Between each drone motor and its clamp we need a seat that also houses the speed controller and carries off its heat. Datum: the rotor axis at the clamp's top face, x outboard, z toward the motor.

- Clamp: flange 52 mm wide, x = -46 to 30, with M3 clearance holes at x = -38 and 11, y = ±23.
- Controller: 115.8 x 37.8 x 16 mm, its upright corners rounded to 5.5 mm, from x = -71.9 to 43.9, its underside at z = 0. Three 10 mm capacitors rise 9 mm above it at x = -65, y = 0 and ±11. Its leads come from below near x = -50.
- Motor: 52 mm foot, 32.95 mm pilot 1.2 mm long, four M4 threads on a 40 mm circle at 45 degrees to x. Its 98 mm rim starts 6 mm above the foot.
- Motor plug: 24 x 8 mm oval, across x at x = -31, down into the controller.

Loads are 190 N along the axis and 7 N m about it, in rain. 480 a year, half of which hang upside down under the arms.

The controller needs a metal lid close above it, and the motor needs a stiff floor. One milled block of 6061-T6, open below, gives both.

It is 122 x 52 mm and 22 mm high, with a 3 mm roof. That leaves 3 mm above the controller, which does two jobs. A 4 mm thermal pad, 60 x 18 mm, is squeezed into it and holds the controller down. At 3 W/m K it passes heat at 0.003 / (3 x 0.00108) = 0.9 K/W. The M4 button heads, 2.2 mm high, fit beside the pad.

The side walls are 7 mm, thick enough for the M3 threads from below. The inboard end steps up by 7 mm over the capacitors and slopes down before the motor's rim. Three grooves cross its top. A 33 mm recess centres the motor, and the plug's slot has 1 mm of play, so the pilot alone locates.

Left open, the 0.5 mm gap round the plug would let rain run to the phase contacts, and in an inverted seat water would pass the controller's edge into the capacitors' well, which has no drain. Two beads of neutral-cure silicone close both ways. The first is laid from inside once the motor is screwed on, in the corner between roof and plug. The plug stands 3 mm out of the roof there, so the bead stays lower than that and off the pins, and it cures before the controller goes in.

The second bead fills a 1 mm chamfer round the pocket's mouth. Until the clamp is screwed on, the pad holds the controller up to 1 mm proud. So this bead is laid just before the clamp goes on, and wiped flush while still wet, once the screws have pressed the controller home. It must be cut to change a controller.

The part in CadQuery (millimetres):

```python
"""Motor seat. Housing and heat sink of the speed controller; z = 0 lies on the clamp."""

import cadquery as cq

CLEAR = {3: 3.4, 4: 4.5, 5: 5.5, 6: 6.6, 8: 9}
SEAT_H = 22
SEAT_W = 52
SEAT_FROM = -75
SEAT_TO = 47
SEAT_CORNER = 4
SEAT_STEP_X, SEAT_STEP_H, SEAT_RAMP = -55, 7, 5
RIB_GROOVES, RIB_GROOVE = (-71, -65, -59), (3, 1.5)
NOTCH_X, NOTCH_D, NOTCH_DEPTH, NOTCH_H = (-25, 22), 16, 3, 5
SEAT_WALL, POCKET_W, POCKET_R = 3, 38, 5.5
SEAT_SCREWS = [(x, y) for x in (-38, 11) for y in (-23, 23)]
SEAT_TAP_DEPTH = 7.5
MOUTH_CHAMFER = 1  # takes a bead of silicone round the controller
PHASE_X, PHASE_PLUG, PHASE_PLAY = -31, (8, 24), (0.2, 1)  # the motor's plug, glued in the base, reaches through the seat into the controller
SEAT_PILOT_D = 33
SEAT_PILOT_DEPTH = 1.5
BASE_PCD = 40


def seat_block(start, end, width, corner, height):
    return (
        cq.Workplane("XY")
        .center((start + end) / 2, 0)
        .rect(end - start, width)
        .extrude(height)
        .edges("|Z")
        .fillet(corner)
    )


SEAT_OUTLINE = (SEAT_FROM, SEAT_TO, SEAT_W, SEAT_CORNER)
SEAT_POCKET = (SEAT_FROM + SEAT_WALL, SEAT_TO - SEAT_WALL, POCKET_W, POCKET_R)
SEAT_WELL = (SEAT_FROM + SEAT_WALL, SEAT_STEP_X - SEAT_WALL, POCKET_W, POCKET_R)  # takes the controller's capacitors
NOTCHES = [(x, s * ((SEAT_W + NOTCH_D) / 2 - NOTCH_DEPTH)) for x in NOTCH_X for s in (-1, 1)]

top, foot = SEAT_H + SEAT_STEP_H, SEAT_STEP_X + SEAT_RAMP

step = (
    cq.Workplane("XZ")
    .polyline([(SEAT_STEP_X, top), (foot, top - SEAT_RAMP), (foot, SEAT_H), (SEAT_TO, SEAT_H), (SEAT_TO, top)])
    .close()
    .extrude(SEAT_W, both=True)
)
grooves = (
    cq.Workplane("XY", origin=(0, 0, top - RIB_GROOVE[1]))
    .pushPoints([(x, 0) for x in RIB_GROOVES])
    .rect(RIB_GROOVE[0], SEAT_W)
    .extrude(RIB_GROOVE[1])
)
mouth = cq.selectors.BoxSelector(
    (SEAT_POCKET[0] - 1, -POCKET_W / 2 - 1, -1),
    (SEAT_POCKET[1] + 1, POCKET_W / 2 + 1, 1),
)
seat = (
    seat_block(*SEAT_OUTLINE, top)
    .cut(step)
    .cut(grooves)
    .cut(seat_block(*SEAT_POCKET, SEAT_H - SEAT_WALL))
    .faces("<Z")
    .edges(mouth)
    .chamfer(MOUTH_CHAMFER)
    .cut(seat_block(*SEAT_WELL, top - SEAT_WALL))
)

phase = (
    cq.Workplane("XY")
    .center(PHASE_X, 0)
    .slot2D(PHASE_PLUG[1] + PHASE_PLAY[1], PHASE_PLUG[0] + PHASE_PLAY[1], 90)
    .extrude(top)
)
pilot = (
    cq.Workplane("XY", origin=(0, 0, SEAT_H - SEAT_PILOT_DEPTH))
    .circle(SEAT_PILOT_D / 2)
    .extrude(SEAT_PILOT_DEPTH)
)
base_screws = cq.Workplane("XY").polarArray(BASE_PCD / 2, 45, 360, 4).circle(CLEAR[4] / 2).extrude(top)
notches = cq.Workplane("XY").pushPoints(NOTCHES).circle(NOTCH_D / 2).extrude(NOTCH_H)
seat_screws = cq.Workplane("XY").pushPoints(SEAT_SCREWS).circle(3 / 2).extrude(SEAT_TAP_DEPTH)

result = seat.cut(phase).cut(pilot).cut(base_screws).cut(notches).cut(seat_screws)
```
